A robot arm bolts onto a steel plate, 420 mm square and 30 mm thick, raised above a vehicle's floor. Two upright supports run lengthwise beneath it. Design one support that serves on both sides; we need 80 a year.

Take the arm's vertical axis as datum. Each support's middle plane is 130 mm to one side of it. The floor plate's top and the arm plate's underside are parallel, 130 mm apart, both mild steel. Cross supports will meet the inner face 170 mm ahead of and behind the axis, cut to suit yours. The arm's screw holes come through at 170 mm to each side.

An emergency stop puts 3 kN m of tilt, in any direction, and 2 kN of side force into the pair. Movement here is magnified at the gripper, so stiffness matters. The space is dry.

Stiffness sets this part, because the stresses are tiny. It is a plain S235 rectangle, 400 × 130 × 20 mm, laser cut and welded top and bottom.

Tilt lengthwise puts 1,500 N m on each rib's 400 × 20 mm footprint, or 1,500,000 / (20 × 400² / 6) = 2.8 MPa; tilt across the pair makes about half of that. Side force is the softer direction. With both long edges held, 1 kN a rib over 130 mm moves the top by only 0.003 mm, even without the cross supports. An 8 mm plate would move (20/8)³, nearly sixteen times, as much.

At 400 mm long it stops 10 mm short of the arm plate at each end, so the weld can run round its ends. Its outer face is at 140 mm, clear of the screw holes at 170. With no holes and no handed features, one drawing serves both sides.

The part in build123d (millimetres):

```python
"""Long rib, drawn lying flat and centred on the origin: x runs lengthwise, y is its height and z its thickness, from 0 to 20. In place y points up, and the middle plane, z = 10, stands 130 mm to one side of the arm's axis."""

import math
from functools import cache
from build123d import *

FOOT_Z = 430
CASTOR_H = 170
CASTOR_PLATE = 12
RAIL_H = 80
RAIL_Z = CASTOR_H + CASTOR_PLATE
FLOOR_T = 8
FLOOR_Z = RAIL_Z + RAIL_H + FLOOR_T
ARM_PLATE = 420
ARM_PLATE_T = 30
RIB_T = 20
HERE = Location()


def pad(long, wide, radius, z0, z1, at=HERE, mode=Mode.ADD, taper=0):
    """Extrudes a rectangle with round corners from z0 to z1."""
    with BuildSketch(Plane(at * Pos(0, 0, z0))) as plan:
        RectangleRounded(long, wide, radius) if radius else Rectangle(long, wide)
    extrude(plan.sketch, abs(z1 - z0), dir=Plane(at).z_dir * math.copysign(1, z1 - z0), taper=taper, mode=mode)


RIB_H = FOOT_Z - ARM_PLATE_T - FLOOR_Z


def flat(long, wide, t, radius=0):
    with BuildPart() as plate:
        pad(long, wide, radius, 0, t)
    return plate.part


@cache
def make_long_rib():
    return flat(ARM_PLATE - 20, RIB_H, RIB_T)


result = make_long_rib()
```
